Three vertical posts, 25 mm in diameter with an M8 thread in the top, guide a lifting carriage on ball bushes, and this piece ends the upward travel of one bush. The bush's end face is solid steel only between 34 and 40 mm diameter, since a seal lies recessed inside that ring, and the carriage rises round this piece with a 39 mm hole. In a jam the three stops share 12 kN, though one may meet its bush first; with the carriage fully down, another part comes to 9 mm above the post's top, and 900 pieces are needed a year.

The stop must press on the steel ring of the bush and never on its seal. A 37 mm disc passes the carriage's hole with 1 mm to spare all round and overlaps the ring by 1.5 mm, which gives π/4 × (37² − 34²) = 167 mm². A third of the jam force is 24 MPa there, and 72 MPa if one disc meets first.

Only 9 mm is free above the post. A cap-head M8 screw alone would take 8 of that, so the screw is countersunk and ends flush. The disc is 6 mm thick: the countersink is 4.5 mm deep, some plate remains under it, and 3 mm stays free above. It is laser cut from S235 plate, then drilled and countersunk.

The part in CadQuery (millimetres):

```python
"""Stop disc. The lift's upper stop."""

import cadquery as cq

LIFT_STOP_D = 37
STOP_DISC_T = 6
CLEAR = {3: 3.4, 4: 4.5, 5: 5.5, 6: 6.6, 8: 9, 10: 11}  # ISO 273 medium
SUNK = {4: 9, 5: 11.2, 6: 13.5, 8: 18}


def countersink(part, points, d, z):
    """Holes in the part for countersunk screws to ISO 10642."""
    return (
        part.copyWorkplane(cq.Workplane("XY", origin=(0, 0, z)))
        .pushPoints(points)
        .cskHole(CLEAR[d], SUNK[d], 90)
    )


disc = cq.Workplane("XY").circle(LIFT_STOP_D / 2).extrude(STOP_DISC_T)
disc = countersink(disc, [(0, 0)], 8, STOP_DISC_T)

result = disc
```
